A robot vacuum's dust bin is lifted out and dropped back by its owner, and the joint where dirty air enters it has to close by itself each time. You design what seals it.

Datum is the middle of a flange of EPDM rubber that stays in the robot. The flange is 73 × 30.6 mm with corners of about 9 mm, and has an opening of 65 × 22 mm. When the bin is in, its flat wall stands parallel to the flange, 3.2 mm away. A bead on that wall, 1 mm high and 2 mm wide at its foot, runs round a 69 × 26 mm rectangle with 5 mm corners. The wall slopes 17.5° from the vertical, and the bin comes straight down. Suction is 1,800 Pa. The bin weighs little, so the seal mustn't push it up. 200,000 a year.

The bin has little weight to press with, so the seal has to be soft and touch along a narrow line. A flat frame die-cut from 3 mm foam does this, stuck to the flange.

It measures 73 × 30 mm outside with 7 mm corners, and is 4 mm wide all round. That leaves the 65 × 22 mm opening free and puts the bead's track in the middle of the foam, with 1 mm to spare on each side of its foot.

The gap is 3.2 mm, so the plain wall stays 0.2 mm clear of the foam. Only the bead reaches it and dents it by 0.8 mm, about a quarter of its thickness. Because the wall slopes, it closes on the foam only in the last 2.7 mm of the bin's way down, and slides 2.5 mm along it meanwhile.

"Foam" alone isn't enough to order by. Open cells would let air through under the bead, and a firm closed-cell sponge would lift the bin. The bead presses on about 181 × 1.9 mm, or 340 mm². At the 25 kPa or so of a common closed-cell sponge that makes 8.5 N, of which the slope turns 2.6 N upward, more than twice the weight of a 100 g bin. So the frame is cut from soft EPDM sealing foam with mostly closed cells, which takes no more than 5 kPa to squeeze by a quarter. That makes 1.7 N, of which 0.5 N points upward, half the bin's weight.

Common acrylic tape holds poorly on EPDM, and the bead rubs along the foam at each closing, which could peel it off. So the flange is wiped with a primer for EPDM before the foam is stuck on.

The part in build123d (millimetres):

```python
"""Mouth seal."""

from build123d import *

DRAFT = 0.6  # degrees, the usual lean of a prism; this die-cut frame has none
SEAL_T = 3  # soft EPDM foam with mostly closed cells, at most 5 kPa at a quarter's squeeze
SEAL_W = 4
MOUTH_SEAL = (73, 30)


def rect(x0, x1, y0, y1, radius=0):
    with BuildSketch() as outline:
        with Locations(((x0 + x1) / 2, (y0 + y1) / 2)):
            Rectangle(abs(x1 - x0), abs(y1 - y0))
        if radius:
            fillet(outline.vertices(), radius)
    return outline.sketch


def rects(wide, long, *spots, radius=0):
    """Rectangles about (x, y) or (x, y, angle)."""
    with BuildSketch() as outline:
        with Locations(*[Location(spot[:2], spot[2] if len(spot) > 2 else 0) for spot in spots or [(0, 0)]]):
            add(rect(-wide / 2, wide / 2, -long / 2, long / 2, radius))
    return outline.sketch


def prism(outline, start, end, lean=DRAFT, plane=Plane.XY):
    """The outline at start, drawn to end; its sides lean in on the way (out, if lean is negative)."""
    base, solids = plane.offset(start), []
    for face in outline.faces():
        with BuildPart() as body:
            extrude(base * face, amount=end - start, dir=plane.z_dir)
            if lean:
                sides = [f for f in body.faces() if abs(f.normal_at().dot(plane.z_dir)) < 0.01]
                draft(sides, base if end > start else base.reverse(), lean)
        solids += body.solids()
    return Part(solids)


def pad(outline, start, end, lean=DRAFT, plane=Plane.XY):
    add(prism(outline, start, end, lean, plane))


def band(size, radius, outside, inside):
    """A rounded frame between two insets of an outline."""
    return rects(*[side - 2 * outside for side in size], radius=radius - outside) - rects(*[side - 2 * inside for side in size], radius=radius - inside)


with BuildPart() as seal:
    pad(band(MOUTH_SEAL, 7, 0, SEAL_W), 0, SEAL_T, 0)  # its foot is stuck to the flange, which gets a primer for EPDM first

result = seal.part
```
